Wearers of a back-support suit set the tension of each side band by hand, by moving a pull tab on a 1 mm thick loop field, and this piece under the tab has to hold up to 60 N along the band. Measured along the belt from its waist end, the 1.5 mm thick band ends at 158 mm on the same surface that carries the loop field; the tab above is 58 mm wide at 172 mm and narrows to 34 mm at its tip, at 214 mm. There are two to a suit, or 4,000 a year.

Hook tape 0.5 mm thick suits the stack: with 1 mm of loop under it, it comes level with the 1.5 mm band, so the tab lies flat over both.

The tape starts 2 mm past the band's end. It is 50 mm wide up to 172 mm and then narrows with the tab to 28 mm at its end, at 211 mm. That gives about 2,100 mm² of grip, and 60 N loads it with only 0.03 N/mm² in shear.

It stops 3 mm short of the tab's tip and about 4 mm inside its sides. This leaves a soft edge to get a finger under, and no hooks show to catch on clothes. The tapered outline with rounded corners is cut on a steel-rule die.

The part in build123d (millimetres):

```python
"""Hook tape."""

import math
from build123d import *

def symmetric_in_y(half):
    return half + [(x, -y, *rest) for x, y, *rest in reversed(half)]


HOOK_TAPE = 0.5
BAND_END = 158
HOOK_FIELD = symmetric_in_y([(211, 14, 6), (172, 25, 20), (BAND_END + 2, 25, 3)])


def corner(before, here, after):
    """A corner's place, the ways into and out of it, its turn to the left in radians, and its radius."""
    place = Vector(*here[:2])
    way_in, way_out = (place - Vector(*before[:2])).normalized(), (Vector(*after[:2]) - place).normalized()
    return place, way_in, way_out, math.atan2(way_in.cross(way_out).Z, way_in.dot(way_out)), here[2] if len(here) > 2 else 0


def all_round(corners):
    return [corner(corners[k - 1], here, corners[(k + 1) % len(corners)]) for k, here in enumerate(corners)]


def outline(corners):
    """The face inside a list of corners, each rounded by its radius."""
    arcs = []
    for place, way_in, way_out, turn, radius in all_round(corners):
        reach = radius * math.tan(abs(turn) / 2)
        arcs.append((place - way_in * reach, place + way_out * reach, way_in))
    with BuildSketch() as sketch:
        with BuildLine():
            for k, (start, end, way_in) in enumerate(arcs):
                if (start - arcs[k - 1][1]).length > 1e-6:
                    Line(arcs[k - 1][1], start)
                if (end - start).length > 1e-6:
                    TangentArc(start, end, tangent=way_in)
        make_face()
    return sketch.sketch


corners = HOOK_FIELD
thickness = HOOK_TAPE
hole = None

with BuildPart() as piece:
    extrude(outline(corners), thickness, dir=(0, 0, 1))
    if hole:
        with Locations(hole[0]):
            Hole(hole[1] / 2)

result = piece.part
```
